- Holds one end of the lift's cross shaft in the base of a warehouse robot.
- The shaft axis lies 60 above a steel floor plate, 10 thick, that can be drilled to suit.
- Bearing: 6206, 30 × 62 × 16. Its inner ring stands against a shoulder of the shaft; its outer ring needs 0.3 of end float.
- Along the shaft, from that shoulder outward, a belt pulley begins at 23.5.
- Across the shaft, a frame rib stands 56 ahead of the axis. The mast's foot is 60 above the axis.
- Both strands of the belt pull upward: about 5 kN at the lift's peak.
- The shaft also carries a gear, so the block must return to the same place after service.
- Quantity: 600 a year.

The load pulls the block off the floor, so its two M10 screws matter most. They stand 41 to each side and run the full 80 from a shoulder above the axis down to the floor. Each takes 2.5 kN.

The block is milled from 6061-T6 plate. The seat is bored in the first set-up.

- **Thickness 22:** a 16.3 deep seat gives the bearing its float, and a 5.7 lip with a 56 hole holds the outer ring. The pulley is passed by 1.5.
- **Width 104:** this leaves 4 to the rib. The wall between bore and screw hole is 4.5.
- **Top:** above the shoulders the block narrows to 64, which frees the screw heads. There is 13 of metal over the bore.
- **Place:** two 8 mm dowel holes in the foot, 40 apart, fix the gear's centre distance.

The model, in build123d:

```python
"""Bearing block. The origin is on the shaft's axis, at its shoulder; z runs outward along the shaft, and y down to the floor."""

import math
from build123d import *

CLEAR = {3: 3.4, 4: 4.5, 5: 5.5, 6: 6.6, 8: 9, 10: 11, 12: 13.5}  # ISO 273 medium
CAP_HEAD = {3: 5.5, 4: 7, 5: 8.5, 6: 10, 8: 13, 10: 16, 12: 18}  # ISO 4762
BEARING = {2204: (20, 47, 18), 6005: (25, 47, 12), 6206: (30, 62, 16)}  # bore, outside, width
LEAD = 0.5
END_FLOAT = 0.3  # behind the outer ring of each bearing of a cross shaft
PLATE = 10
FLOOR_Z = 30
FLOOR_TOP = FLOOR_Z + PLATE
FRAME_DOWEL = (8, 20)
LIFT_Z = 100
BLOCK = (104, 22, 44)
BLOCK_BOLTS = 41
BLOCK_SHOULDER = 20
BLOCK_DOWELS = 20
X, Y, Z = Vector(1, 0, 0), Vector(0, 1, 0), Vector(0, 0, 1)
FOOT = (Align.CENTER, Align.CENTER, Align.MIN)
CUT = Mode.SUBTRACT
SIDES = (1, -1)  # right, left


def tan(degrees):
    return math.tan(math.radians(degrees))


def on(point, up=Z, x=None):
    """The place at a point, with its z along up."""
    return Plane(Vector(point), x_dir=x or (Y if abs(Vector(up).normalized().X) > 0.9 else X - Vector(up).normalized() * Vector(up).normalized().X), z_dir=up).location


def outline(corners):
    """A flat face through corners (u, v) or (u, v, radius)."""
    points, runs, edges = [Vector(*c[:2]) for c in corners], [], []
    for k, (corner, p) in enumerate(zip(corners, points)):
        a, b = (points[k - 1] - p).normalized(), (points[(k + 1) % len(points)] - p).normalized()
        r, half = corner[2] if len(corner) > 2 else 0, math.radians(a.get_angle(b)) / 2
        runs.append((p + a * (r / math.tan(half)), p + (a + b).normalized() * (r / math.sin(half) - r), p + b * (r / math.tan(half))) if r else (p, None, p))
    for (start, middle, end), following in zip(runs, runs[1:] + runs[:1]):
        if middle is not None:
            edges.append(Edge.make_three_point_arc(start, middle, end))
        if (following[0] - end).length > 1e-6:
            edges.append(Edge.make_line(end, following[0]))
    face = Face(Wire(edges))
    return face if face.normal_at().Z > 0 else -face


def prism(axis, corners, start, end, mode=Mode.ADD):
    """Sketches the corners square to an axis (X: y, z; Y: x, z; Z: x, y) and extrudes them along it."""
    plane = {"X": Plane.YZ.offset(start), "Y": Plane.XZ.offset(-start), "Z": Plane.XY.offset(start)}[axis]
    with BuildSketch(plane) as sketch:
        add(outline(corners))
    extrude(sketch.sketch, amount=end - start, dir={"X": X, "Y": Y, "Z": Z}[axis], mode=mode)


def bosses(d, points, along, length, mode=Mode.ADD):
    with Locations(*[on(p, along) for p in points]):
        Cylinder(d / 2, length, align=FOOT, mode=mode)


def holes(d, points, along, depth):
    bosses(d, points, along, depth, CUT)


def drilled(d, points, along, depth):
    """Blind holes that end in the drill's point."""
    holes(d, points, along, depth)
    with Locations(*[on(Vector(p) + along * depth, along) for p in points]):
        Cone(d / 2, 0, d / 2 / tan(59), align=FOOT, mode=CUT)


def reamed(d, points, along, depth):
    """Blind holes for pins, with the drill's point beyond the reamer's end."""
    holes(d, points, along, depth + 1.5)
    drilled(round(d - 0.2, 1), points, along, depth + 2)


BLOCK_OUTLINE = [(BLOCK[0] / 2, LIFT_Z - FLOOR_TOP, 2), (BLOCK[0] / 2, -BLOCK_SHOULDER, 2), (BLOCK_BOLTS - 9, -BLOCK_SHOULDER, 7), (BLOCK_BOLTS - 9, -BLOCK[2], 14)]
BLOCK_OUTLINE += [(-u, v, r) for u, v, r in BLOCK_OUTLINE[::-1]]

t, foot, (_, seat, width) = BLOCK[1], LIFT_Z - FLOOR_TOP, BEARING[6206]
with BuildPart() as part:
    prism("Z", BLOCK_OUTLINE, 0, t)
    holes(seat, [(0, 0, 0)], Z, width + END_FLOAT)
    Cone(seat / 2 + LEAD, seat / 2, LEAD, align=FOOT, mode=CUT)
    holes(seat - 6, [(0, 0, 0)], Z, t)
    holes(CLEAR[10], [(s * BLOCK_BOLTS, -BLOCK_SHOULDER, t / 2) for s in SIDES], Y, BLOCK_SHOULDER + foot)
    holes(CAP_HEAD[10] + 1, [(s * BLOCK_BOLTS, -BLOCK_SHOULDER, t / 2) for s in SIDES], -Y, 8)  # spot faces
    reamed(FRAME_DOWEL[0], [(s * BLOCK_DOWELS, foot, t / 2) for s in SIDES], -Y, FRAME_DOWEL[1] / 2)

result = part.part
```
